This is the finger of a prosthetic hook that does not move. A mirrored one swings against it. Together they pinch small things at the tip, close round a pen or a handle higher up, and carry a hanging bag.

Take the plane where the fingers meet as x = 0, and measure depth from the floor of the finger's socket. The socket is a steel cup with an 8.5 mm bore, centred at x = 7.3 and 6 mm deep; a 1.5 mm cross pin passes front to back at depth 2.5. The gripping side gets a rubber lining 1 mm thick, and at the tip the two linings must touch.

The other finger presses with 50 N at the tip. A load of 76 N can also act across the finger, 52 mm down. Stay within a depth of 80 mm, and 25 mm to the front or back. It should be light and smooth to the touch. Twenty a year.

A curved, tapering bar at twenty a year is a job for a ball mill. I take 7075 for strength at low mass, and polish it.

The root is 8.4 mm round and fills the socket, where the cross pin holds it while the adhesive sets. From there the finger bows about 17 mm to the front, sweeps under, and ends about 22 mm behind the axis, with its tip rising about 10 mm from the lowest point. That bend is where a bag's handle hangs.

The gripping side is cut flat at x = 6.5 in the upper part, which leaves an 11 mm gap between the linings for a pen or a handle. Lower down it steps in to x = 1, so that the 1 mm linings meet at the middle.

The section shrinks from 8.4 mm to about 3 mm at the tip, as the moment does. The worst place is the bend: 50 N × 23 mm on a section about 3.5 by 5.2 mm gives some 180 MPa, against a yield near 500.

The model, in build123d:

```python
"""Fixed finger. The socket's floor is at z = -88, depth runs toward -z, and y points to the back."""

import functools
import math
from build123d import *

FINGER_X = 7.3
FINGER_TOP = -88
SOCKET_PINS = (-81.5, -90.5)
LINING_FACE = [(6.5, -110), (6.5, -135, 20), (1, -145, 6), (1, -160)]
FINGER_ROWS = [(7.3, 0, -88, 8.4, 8.4), (7.3, 0, -94.5, 8.4, 8.4), (7.5, -0.8, -101, 7.4, 7.8), (8.2, -5.7, -108, 6.4, 7.6), (8.5, -12, -114.5, 6, 7.8), (8.5, -16.5, -123, 6, 7.8),
               (8.2, -17.5, -133, 5.8, 7.6), (4.2, -16, -143, 5.2, 7), (2.6, -11, -151.5, 4.6, 6), (2.4, 0, -156, 4.2, 5.2), (2.3, 10.5, -155, 3.8, 4.6), (2.1, 17.5, -151, 3.4, 4), (2, 21, -147, 3, 3.4)]
CUT = Mode.SUBTRACT
PLANES = {"X": (Plane.YZ, 1), "Y": (Plane.XZ, -1), "Z": (Plane.XY, 1)}


def polar(r, angle):
    return r * math.cos(math.radians(angle)), r * math.sin(math.radians(angle))


def around(r, count, start=0):
    return [polar(r, start + 360 * k / count) for k in range(count)]


def on(axis, spot, level, way=1):
    """A place at that level of an axis, with its z along the axis (way = 1) or against it. Spots are (y, z), (x, z) or (x, y)."""
    plane, sign = PLANES[axis]
    return plane.location * Pos(*spot, sign * level) * Rot(0 if sign * way > 0 else 180, 0, 0)


def outline(*corners):
    """A polygon; a corner's third number rounds it."""
    with BuildSketch(mode=Mode.PRIVATE) as sketch:
        points = [c[:2] for c in corners]
        turn = sum(a[0] * b[1] - a[1] * b[0] for a, b in zip(points, points[1:] + points[:1]))
        Polygon(*(points if turn > 0 else points[::-1]), align=None)
        for corner in corners:
            if len(corner) > 2:
                fillet(sketch.vertices().sort_by_distance((*corner[:2], 0))[0], corner[2])
    return sketch.sketch


def prism(sketch, a, b, axis="Z", mode=Mode.ADD, at=Location()):
    plane, sign = PLANES[axis]
    base = Plane(at * plane.offset(sign * a).location)
    extrude(base * sketch, amount=abs(b - a), dir=base.z_dir * math.copysign(1, sign * (b - a)), mode=mode)


def rod(d, a, b, spots=((0, 0),), axis="Z", mode=Mode.ADD, at=Location()):
    with Locations(*[at * on(axis, spot, (a + b) / 2) for spot in spots]):
        Cylinder(d / 2, abs(b - a), mode=mode)


def hole(d, a, b, spots=((0, 0),), axis="Z", at=Location()):
    rod(d, a, b, spots, axis, CUT, at)


def finger_path(count=34):
    """The finger's middle line: point, tangent, thickness and width at even steps."""
    points = [Vector(r[:3]) for r in FINGER_ROWS[1:]]
    runs = [sum((b - a).length for a, b in zip(points[:k], points[1:])) for k in range(len(points))]
    line = Edge.make_spline(points, [Vector(0, 0, -1), Vector(0, 0.6, 0.8)], parameters=runs, scale=False)
    marks = [run / runs[-1] for run in runs]
    out = []
    for t in [k / (count - 1) for k in range(count)]:
        k = max(i for i in range(len(marks) - 1) if marks[i] <= t)
        f = (t - marks[k]) / (marks[k + 1] - marks[k])
        out.append((line @ t, line % t, *[a + (b - a) * f for a, b in zip(FINGER_ROWS[k + 1][3:], FINGER_ROWS[k + 2][3:])]))
    return out


def lining_side(lift=0):
    """All that lies inward of a finger's gripping face, or of a face lifted off it."""
    (x0, z0), (x1, z1, r1), (x2, z2, r2), (x3, z3) = LINING_FACE
    slide = lift * math.tan(math.atan2(x1 - x2, z1 - z2) / 2)
    return outline((-5, z0 + 8), (x0 - 3 - lift, z0 + 8), (x0 - lift, z0 + 1, 4), (x1 - lift, z1 + slide, r1 - lift), (x2 - lift, z2 + slide, r2 + lift), (x3 - lift, z3), (-5, z3))


@functools.cache
def make_fixed_finger():
    path = finger_path()
    tip, way, thick, wide = path[-1]
    path = [(Vector(FINGER_X, 0, z), Vector(0, 0, -1), *FINGER_ROWS[0][3:]) for z in (FINGER_TOP, -91.2)] + path
    path += [(tip + way * far, way, thick * f, wide * f) for far, f in ((0.9, 0.82), (1.5, 0.45))]
    with BuildPart() as part:
        for point, tangent, thick, wide in path:
            with BuildSketch(Plane(point, Vector(1, 0, 0) - tangent * tangent.X, tangent)):
                with BuildLine():
                    add(Edge.make_spline([Vector(c * thick, s * wide) for c, s in around(0.5, 16)], periodic=True, parameters=list(range(17))))
                make_face()
        loft()
        prism(lining_side(), -40, 40, "Y", CUT)
        hole(1.5, -7, 7, [(FINGER_X, SOCKET_PINS[1])], "Y")
    return part.part


result = make_fixed_finger()
```
